- A conveyor belt forms the floor of a weed boat's bunk. This part carries the plastic strips that the belt slides on.
- It spans between two 30 mm square aluminium rails, whose inner faces are 940 mm apart.
- Strip undersides are level with the rails' tops. Strip centres lie at 0, ±141.7, ±283.3, ±425 and ±445 mm from the boat's centreline, and each is held down from above by a 4.8 mm tapping screw at every second support.
- The belt's return run passes 55 mm below the rails' tops.
- Supports stand 410 mm apart. The load is 227 kg, spread over 1,992 mm.
- Wet, outdoors. 150 a year.

Each support carries 227 × 9.81 × 410/1,992 = 460 N over a 940 mm span. Taken as simply supported, that is 54 N·m at the middle. A 30 × 30 × 3 tube in 6061 sees about 22 MPa there, with the middle screw hole taken off, and sags under 2 mm. It matches the rails in height, so its top lies level with theirs, and 25 mm remains above the returning belt.

The tube is sawn square to 940 mm and welded between the rails. Nine 3.8 mm pilot holes in the top wall take the strips' tapping screws. Only every second bearer needs them, but all are drilled alike. They are drilled in a jig, so that the strips line up from one bearer to the next.

Welding closes both ends. A 4 mm hole through top and bottom, between two strips, lets out weld gas and later water.

The model, in CadQuery:

```python
"""Bearer. x runs across the boat from its centreline and takes the values named Y; z is up from the tube's axis, so the rails' tops lie at z = 15."""

import cadquery as cq

SIDES = (-1, 1)
FRAME_TUBE = (30, 30, 3)
TUBE = FRAME_TUBE[0]
VENT = 4  # lets weld gas and rain out of a closed tube
STRIP_PILOT = 3.8
RAIL_Y = 485
RAIL_IN = RAIL_Y - TUBE / 2
BELT_W = 864
GUIDE_Y = BELT_W / 2 + 3  # the faces that keep a belt on its track, nearer to it than anything else
STRIP_W = 20
BUNK_STRIP_PITCH = (GUIDE_Y - STRIP_W / 2) / 3  # the outer strips carry the belt's edges, and close the gap to the edge strips
BUNK_STRIP_Y = tuple(k * BUNK_STRIP_PITCH for k in range(-3, 4))
EDGE_STRIP_Y = tuple(side * (GUIDE_Y + STRIP_W / 2) for side in SIDES)

through = [(BUNK_STRIP_PITCH / 2, 0)]
top = [(y, 0) for y in BUNK_STRIP_Y + EDGE_STRIP_Y]

width, height, wall = FRAME_TUBE
result = (
    cq.Workplane("YZ")
    .rect(width, height)
    .rect(width - 2 * wall, height - 2 * wall)
    .extrude(RAIL_IN, both=True)
    .copyWorkplane(cq.Workplane("XY", origin=(0, 0, height / 2)))
    .pushPoints(through)
    .hole(VENT)
    .pushPoints(top)
    .hole(STRIP_PILOT, wall)
)
```
